This link joins the shoulder and elbow of a welding robot, whose parallel axes lie 600 mm apart; measured outward from the shoulder joint face, the elbow joint face lies at 22 mm, and both look inward. The reducer outputs stand 3 mm proud of the joints: 112 mm across with nine M10 threads on an 84 mm circle at the shoulder, 84 mm with nine M8 on 62 mm at the elbow, and two M16 stop studs with 20 mm pilots stand on the line between the axes, one 104 mm from the shoulder axis and one 82 mm from the elbow axis. Each output is clocked by a diamond pin midway between two threads, 8 mm on a 96 mm circle at the shoulder and 6 mm on 70 mm at the elbow, and is open in its middle, where the link must hold the grease in and let it be drained. A 4 mm gauge pin through the link sets the zero of each joint: 90.5 mm from the shoulder axis and 69 mm from the elbow axis, 22 and 24 degrees to the robot's rear of the line between the axes, which is to the left as one faces the link's outer side with the elbow up. Peak torques are 1,500 and 612 N m, 53 kg hang beyond the elbow 84 mm inward of the datum, a feeder with leads sweeps past up to 36 mm outward (from 130 mm off the elbow axis), a 16 mm harness and a 40 mm hose must run along the outer side amid spatter, and 1,500 links are needed a year.

The load hangs to one side, so the link is twisted as well as bent. With its middle 81 mm outward, the twist is 53 × 9.81 × 0.165 = 86 N m. I make it a closed box with 8 mm walls between two bulkheads.

The waist is about 100 mm wide and 73 mm deep; 1,500 N m bends it to about 25 MPa. Its inner side lies 45 mm outward, which clears the feeder's leads by 9 mm.

At 1,500 a year a gravity die pays. It parts along the arm's length, with 2 degrees of draft, and a sand core forms the box. Two 46 mm hand holes open the outer wall.

The joint ends are recessed from outside to leave 18 mm under the screws. Their spot faces take 20 mm washers under the M10 heads, which double the bearing area on the soft alloy.

A trough 23 mm wide and 22 mm deep takes the harness from the side. Threaded bosses beside it hold the hose clamps and a cover.

The model, in CadQuery:

```python
"""Lower arm. The origin lies on the shoulder axis, 84 mm inward of the shoulder joint face; -Y points outward, X to the robot's front, and Z to the elbow axis."""

import math
import cadquery as cq

Y = cq.Vector(0, 1, 0)


def at_x(x):
    """The plane of (y, z) at this x."""
    return cq.Plane((x, 0, 0), (0, 1, 0), (1, 0, 0))


def at_y(y, z=0):
    """The plane of (x, z) at this y; it looks toward -Y."""
    return cq.Plane((0, y, z), (1, 0, 0), (0, -1, 0))


def polar(radius, angle, centre=(0, 0)):
    return centre[0] + radius * math.cos(math.radians(angle)), centre[1] + radius * math.sin(math.radians(angle))


def spaced(count, first=0):
    return [first + 360 * k / count for k in range(count)]


def spots(plane, points):
    return [plane.toWorldCoords(point) for point in points]


def circle_of(plane, diameter, angles):
    return spots(plane, [polar(diameter / 2, angle) for angle in angles])


def grid(us, vs):
    return [(u, v) for u in us for v in vs]


def box(u0, u1, v0, v1):
    return [(u0, v0), (u1, v0), (u1, v1), (u0, v1)]


class Metric:
    def __init__(self, pitch, tap_drill, clearance):
        self.pitch, self.tap_drill, self.clearance = pitch, tap_drill, clearance


METRIC = {5: Metric(0.8, 4.2, 5.5), 8: Metric(1.25, 6.8, 9), 10: Metric(1.5, 8.5, 11)}
STOCK = 3  # on the machined faces of castings
DRAFT = 2
LEAD_IN = 0.5
RECESSES = {1: (1.4, 0.75), 1.5: (2.1, 1.15), 1.8: (2.4, 1.35), 2: (2.7, 1.5)}  # O-ring cord: width and depth, for a squeeze of 25%


class Bolts:
    """Socket screws: spots on the joint face, the way to their heads, and the thickness that they clamp."""

    def __init__(self, spots, way, d, length, grip):
        self.spots, self.way, self.d, self.length, self.grip = spots, way, d, length, grip


class Drill:
    """Holes from spots down against way. kind: drill, flat (square bottom), ream or tap."""

    def __init__(self, spots, way, d, depth, kind="drill", above=0, thread=()):
        self.spots, self.way, self.d, self.depth = spots, way, d, depth
        self.kind, self.above = kind, above
        self.thread = thread  # diameter, pitch, depth

    @property
    def drilled(self):
        """Diameter and depth of the drill, which goes ahead of a reamer."""
        return (round(self.d) - (0.2 if self.d < 13 else 0.5), self.depth + 1) if self.kind == "ream" else (self.d, self.depth)


class Seat:
    """A round seat below at."""

    def __init__(self, at, way, d, depth, lead=LEAD_IN):
        self.at, self.way, self.d, self.depth, self.lead = at, way, d, depth, lead


class DiamondPin:
    """It clocks a joint that a pilot or a round dowel locates; shank: the round length that is pressed in.
    The joint traps its collar in a counterbore; seat: how deep that is, and how much wider than the pin."""

    def __init__(self, d, length, shank, seat=1):
        self.d, self.length, self.shank, self.seat = d, length, shank, seat


def tapped(bolts):
    size = METRIC[bolts.d]
    thread = math.ceil(bolts.length - bolts.grip + 1.5 * size.pitch)
    return Drill(bolts.spots, bolts.way, size.tap_drill, thread + 2 * size.pitch, "tap", thread=(bolts.d, size.pitch, thread))


def cleared(bolts):
    return Drill([p + bolts.way * bolts.grip for p in bolts.spots], bolts.way, METRIC[bolts.d].clearance, bolts.grip + 0.5)


def sunk(bolts, depth, d):
    return Drill([p + bolts.way * bolts.grip for p in bolts.spots], bolts.way, d, 0, "flat", depth)


def port(where, way, depth, d=10, pitch=1, face=15, thread=11):
    """A spot-faced, tapped opening for a plug or a sight glass."""
    return [Drill(where, way, face, 0, "flat", 5), Drill(where, way, d - pitch, depth, "tap", thread=(d, pitch, thread))]


LOWER_ARM = 600


class Reducer:
    """Two-stage cycloidal reducer: the case's flange lies on z = 0, the output looks toward +z."""

    def __init__(self, output, height):
        self.output, self.height = output, height


J2_REDUCER = Reducer(112, 52)
J3_REDUCER = Reducer(84, 43)
CARRIER_PILOT = 3  # how deep an output sits in the piece that it carries
CARRIER_PIN, J3_CARRIER_PIN = DiamondPin(8, 20, 12, 2), DiamondPin(6, 18, 10, 2)
THIN = 1.52
STOP_FOOT = 30
STOP_PILOT, STOP_PILOT_LENGTH, STOP_THREAD, STOP_PITCH, STOP_SHANK = 20, 5, 16, 2, 24
J2_STOP_RADIUS = 104
J3_STOP_RADIUS = 82
ZERO_PIN = 4
J2_ZERO = polar(90.5, 112)
J3_ZERO = polar(69, 246)


def stop_taps(where, way, length=STOP_SHANK + 1.5 * STOP_PITCH):
    return Drill([cq.Vector(*p) for p in where], way, STOP_THREAD - STOP_PITCH, length + 2 * STOP_PITCH, "tap", thread=(STOP_THREAD, STOP_PITCH, length))


def collar_seat(pin, where, way):
    """The diamond pin stands in the last of the holes."""
    return Drill(where[-1:], way, pin.d + pin.seat, pin.seat, "flat")


def stop_seats(taps):
    return [Seat(p, taps.way, STOP_PILOT, STOP_PILOT_LENGTH + 0.5) for p in taps.spots]


SHOULDER_HALF = 35
ARM_PARTING = -137
ARM_J2_FACE = -SHOULDER_HALF - J2_REDUCER.height + CARRIER_PILOT
ELBOW_FACE = -66
ARM_J3_FACE = ELBOW_FACE - J3_REDUCER.height + CARRIER_PILOT
ARM_OUTSIDE, ARM_RIM, ARM_WALL = -202, 12, 8
ARM_BOX = (96, 528)  # between these two bulkheads the arm is a closed box
ARM_HAND_HOLES, ARM_HAND_HOLE = (300, 439), 46  # in the box's outer wall, under the cover
ARM_TROUGH, ARM_TROUGH_WIDTH, ARM_TROUGH_DEPTH = (186, 534), 23, 22
GROMMET_SEAT = (-15, 15, -10, 10)
GROMMET_CORNER = 6.5
GROMMET_HEIGHT = 24
GROMMET_SQUEEZE = 1
GROMMET_DEPTH = GROMMET_HEIGHT - GROMMET_SQUEEZE
ARM_SIDE = (74, 50, 66)  # half widths at shoulder, waist and elbow
ARM_INNER = [(ARM_J2_FACE + STOCK, -90, 0), (ARM_J2_FACE + STOCK, 124, 20), (-129, 205, 80), (-129, 470, 40), (ARM_J3_FACE + STOCK, 500, 12), (ARM_J3_FACE + STOCK, 690, 0)]
ARM_OUTER = [(-166, 690, 0), (-166, 612, 60), (ARM_OUTSIDE, 530, 40), (ARM_OUTSIDE, 222, 80), (-145, -5, 120), (-145, -90, 0)]  # y, z, radius
ARM_FLOOR = [(-106, -90, 0), (-106, 148, 30), (-137, 202, 80), (-137, 480, 40), (-128, 510, 30), (-128, 690, 0)]
ARM_J2_BOLTS = Bolts(circle_of(at_y(ARM_J2_FACE - CARRIER_PILOT), 84, spaced(9, 10)), -Y, 10, 35, 18)
ARM_J3_BOLTS = Bolts(circle_of(at_y(ARM_J3_FACE - CARRIER_PILOT, z=LOWER_ARM), 62, spaced(9, 10)), -Y, 8, 30, 18)
ARM_J2_DOWEL = Drill(circle_of(at_y(ARM_J2_FACE - CARRIER_PILOT), 96, [30]), Y, CARRIER_PIN.d, CARRIER_PIN.shank + 0.5, "ream")
ARM_J3_DOWEL = Drill(circle_of(at_y(ARM_J3_FACE - CARRIER_PILOT, z=LOWER_ARM), 70, [30]), Y, J3_CARRIER_PIN.d, J3_CARRIER_PIN.shank + 0.5, "ream")
ARM_STOPS = stop_taps([(0, ARM_J2_FACE, J2_STOP_RADIUS), (0, ARM_J3_FACE, LOWER_ARM - J3_STOP_RADIUS)], Y)
ARM_SEAL, ARM_SEALS_AT = (40, 2), [(0, ARM_J2_FACE - CARRIER_PILOT, 0), (0, ARM_J3_FACE - CARRIER_PILOT, LOWER_ARM)]  # round the grease outlets
ARM_COVER_BOLTS = Bolts(spots(at_y(ARM_OUTSIDE), grid((-34, 34), [378])), -Y, 5, 12, THIN)
ARM_CLAMP_Z = (256, 500)
ARM_CLAMP_BOLTS = Bolts(spots(at_y(ARM_OUTSIDE), grid((-34, 34), ARM_CLAMP_Z)), -Y, 5, 16, THIN + 4)
ARM_PORTS = [(0, ARM_J2_FACE - CARRIER_PILOT - ARM_J2_BOLTS.grip, 0), (0, ARM_J3_FACE - CARRIER_PILOT - ARM_J3_BOLTS.grip, LOWER_ARM)]  # grease outlets


def steps(start, *lengths):
    """(diameter, where it ends) for each step of a shaft or a bore."""
    points = []
    for d, end in lengths:
        points += [(d, start), (d, end)]
        start = end
    return points


def rounded(corners, radius=0):
    """A polygon with round corners; a third number gives a corner a radius of its own."""
    outline = cq.Sketch().polygon([corner[:2] for corner in corners + corners[:1]])
    for corner in corners:
        if r := corner[2] if len(corner) > 2 else radius:
            outline = outline.reset().vertices(cq.selectors.NearestToPointSelector((*corner[:2], 0))).fillet(r)
    return outline.reset()


def belt(wheels):
    """The outline of tangents round circles (u, v, radius), anticlockwise; a negative radius is a hollow."""
    normals = []
    for (u0, v0, r0), (u1, v1, r1) in zip(wheels, wheels[1:] + wheels[:1]):
        normals.append(math.degrees(math.atan2(v1 - v0, u1 - u0) - math.acos((r0 - r1) / math.hypot(u1 - u0, v1 - v0))))
    outline = cq.Sketch()
    for k, (wheel, following) in enumerate(zip(wheels, wheels[1:] + wheels[:1])):
        wrap = (normals[k] - normals[k - 1]) % math.copysign(360, wheel[2])
        start, middle, end = [polar(wheel[2], normals[k - 1] + wrap * part, wheel) for part in (0, 0.5, 1)]
        outline = outline.arc(start, middle, end).segment(end, polar(following[2], normals[k], following))
    return outline.assemble().reset()


def disc(diameter):
    return cq.Sketch().circle(diameter / 2)


def pad(plane, outline, length, draft=0, edge=0):
    """The outline extruded from the plane (backward, if the length is negative), with draft, and a radius on its far edge."""
    solid = cq.Workplane(plane).placeSketch(outline).extrude(length, taper=draft)
    if edge:
        far = cq.selectors.DirectionMinMaxSelector(plane.zDir * math.copysign(1, length))
        solid = solid.faces(far).edges().fillet(edge)
    return solid


def parted(plane, outline, ahead, behind):
    """A cast body, drafted both ways from the parting plane."""
    return pad(plane, outline, ahead, DRAFT).union(pad(plane, outline, -behind, DRAFT))


def cut_rounded(body, tool, radius):
    """The body without the tool, with a radius on the edges where their faces cross."""
    edges = cq.Compound.makeCompound(body.edges().vals() + tool.edges().vals())

    def crossing(edge):
        return edges.distance(cq.Vertex.makeVertex(*edge.positionAt(0.5).toTuple())) > 0.01

    return body.cut(tool).edges().filter(crossing).fillet(radius)


def turned(section, where, way):
    """A section of corners (diameter, z), turned, at each place; its Z points along way."""
    solid = cq.Workplane("XZ").polyline([(d / 2, z) for d, z in section]).close().revolve(360, (0, 0, 0), (0, 1, 0)).val()
    return cq.Workplane().newObject([solid.moved(cq.Plane(spot, (1, 0, 0), way).location) for spot in where])


def cutters(feature):
    """The room that a machined feature takes."""
    if isinstance(feature, Seat):
        mouth = feature.d + 2 * feature.lead
        wall = [(feature.d, -feature.depth)] + ([(feature.d, -feature.lead), (mouth, 0)] if feature.lead else []) + [(mouth, 0.01)]
        return turned([(0, -feature.depth), *wall, (0, 0.01)], [feature.at], feature.way)
    d, depth = feature.drilled
    size, _, length = feature.thread or (feature.d, 0, feature.depth)
    wall = steps(-depth, (d, -length), (size, feature.above)) if size > d else steps(-depth, (d, feature.above))
    tip = -depth - (0 if feature.kind == "flat" else 0.3 * d)
    return turned([(0, tip), *wall, (0, feature.above)], feature.spots, feature.way)


def arm_side(inset):
    """The arm from the side: two bosses and a waist."""
    shoulder, waist, elbow = (half - inset for half in ARM_SIDE)
    hollows = [(waist + 600, 250, -600), (waist + 200, 500, -200)]
    return belt([(0, 0, shoulder), *hollows, (0, LOWER_ARM, elbow), *[(-u, v, r) for u, v, r in hollows[::-1]]])


def arm_trough(wall=0):
    outline = belt([(0, z, ARM_TROUGH_WIDTH / 2 + wall) for z in ARM_TROUGH])
    return pad(at_y(ARM_OUTSIDE - 1), outline, -ARM_TROUGH_DEPTH - 1 - wall, DRAFT, 3 + wall)


def lower_arm_body():
    body = parted(at_y(ARM_PARTING), arm_side(0), 70, 60).intersect(pad(at_x(-90), rounded(ARM_INNER + ARM_OUTER), 180))
    fronts = body.faces().filter(lambda face: abs(face.normalAt().y) > 0.5).vals()
    front_edges = [edge for face in fronts for edge in face.Edges()]
    body = body.edges().filter(lambda edge: sum(edge.isSame(other) for other in front_edges) == 1).fillet(6)
    return cut_rounded(body, arm_trough(), 2)


def lower_arm_recesses():
    """Round the screws at shoulder and elbow."""
    low, high = ARM_BOX
    ends = (
        arm_side(ARM_RIM)
        .push([(0, (low + high) / 2)]).rect(180, high - low, mode="s").reset()
        .vertices(cq.selectors.BoxSelector((-90, low - 1, -1), (90, high + 1, 1))).fillet(10).reset()
    )
    floor = pad(at_x(-90), rounded(ARM_FLOOR + [(-220, 690), (-220, -90)]), 180)
    return pad(at_y(ARM_OUTSIDE - 1), ends, -100, DRAFT).intersect(floor)


def lower_arm_room():
    """The inside of the box, with its hand holes, the back of the trough, and bosses for screws and stops"""
    low, high = ARM_BOX[0] + ARM_WALL, ARM_BOX[1] - ARM_WALL
    profile = (
        rounded(ARM_FLOOR + [(y + ARM_WALL, z, r) for y, z, r in ARM_OUTER])
        .push([(-155, (low + high) / 2)]).rect(130, high - low, mode="i").reset()
    )
    room = parted(at_y(ARM_PARTING), arm_side(ARM_WALL), 70, 60).intersect(pad(at_x(-90), profile, 180))
    room = cut_rounded(room, arm_trough(ARM_WALL), 2)
    for spot in ARM_STOPS.spots:
        room = room.cut(pad(at_y(spot.y, z=spot.z), disc(STOP_FOOT + 4), 40, edge=4))
    for spot in ARM_COVER_BOLTS.spots + ARM_CLAMP_BOLTS.spots:
        room = room.cut(pad(at_y(ARM_OUTSIDE), belt([(spot.x, spot.z, 7), (2 * spot.x, spot.z, 9)]), -18, edge=3))
    for z in ARM_HAND_HOLES:
        room = room.union(pad(at_y(ARM_OUTSIDE, z=z), disc(ARM_HAND_HOLE), -ARM_TROUGH_DEPTH - ARM_WALL - 2))
    return room


ARM_TOOLING = Drill(spots(at_y(-129), grid((-14, 14), ARM_HAND_HOLES)), Y, 5, ARM_WALL + 1)  # plugged afterwards
ARM_ZERO_PINS = Drill(spots(at_y(ARM_J2_FACE), [J2_ZERO]) + spots(at_y(ARM_J3_FACE, z=LOWER_ARM), [J3_ZERO]), Y, ZERO_PIN, 23, "ream")
LOWER_ARM_FLATS = [
    pad(at_y(ARM_J2_FACE), rounded(box(-90, 90, -90, 150)), -STOCK - 1),
    pad(at_y(ARM_J3_FACE), rounded(box(-90, 90, 480, 690)), -STOCK - 1),
    *[pad(at_y(ARM_OUTSIDE + GROMMET_DEPTH, z=z), rounded(box(*GROMMET_SEAT), GROMMET_CORNER), GROMMET_DEPTH) for z in ARM_CLAMP_Z],
]
LOWER_ARM_CUTS = [
    Seat((0, ARM_J2_FACE, 0), Y, J2_REDUCER.output, CARRIER_PILOT), Seat((0, ARM_J3_FACE, LOWER_ARM), Y, J3_REDUCER.output, CARRIER_PILOT),
    *[Seat(at, Y, ARM_SEAL[0] + 2 * ARM_SEAL[1], RECESSES[ARM_SEAL[1]][1], lead=0) for at in ARM_SEALS_AT], *stop_seats(ARM_STOPS),
    collar_seat(CARRIER_PIN, ARM_J2_DOWEL.spots, Y), ARM_J2_DOWEL, collar_seat(J3_CARRIER_PIN, ARM_J3_DOWEL.spots, Y), ARM_J3_DOWEL, ARM_ZERO_PINS,
    sunk(ARM_J2_BOLTS, 2, 21), cleared(ARM_J2_BOLTS), sunk(ARM_J3_BOLTS, 2, 17), cleared(ARM_J3_BOLTS),
    tapped(ARM_COVER_BOLTS), tapped(ARM_CLAMP_BOLTS), *port(ARM_PORTS, -Y, 18.5),
]

arm = lower_arm_body().cut(lower_arm_recesses()).cut(lower_arm_room())
# Faces one by one, then all seats and holes.
for flat in LOWER_ARM_FLATS:
    arm = arm.cut(flat)
for feature in [*LOWER_ARM_CUTS, ARM_TOOLING, ARM_STOPS]:
    arm = arm.cut(cutters(feature))

result = arm
```
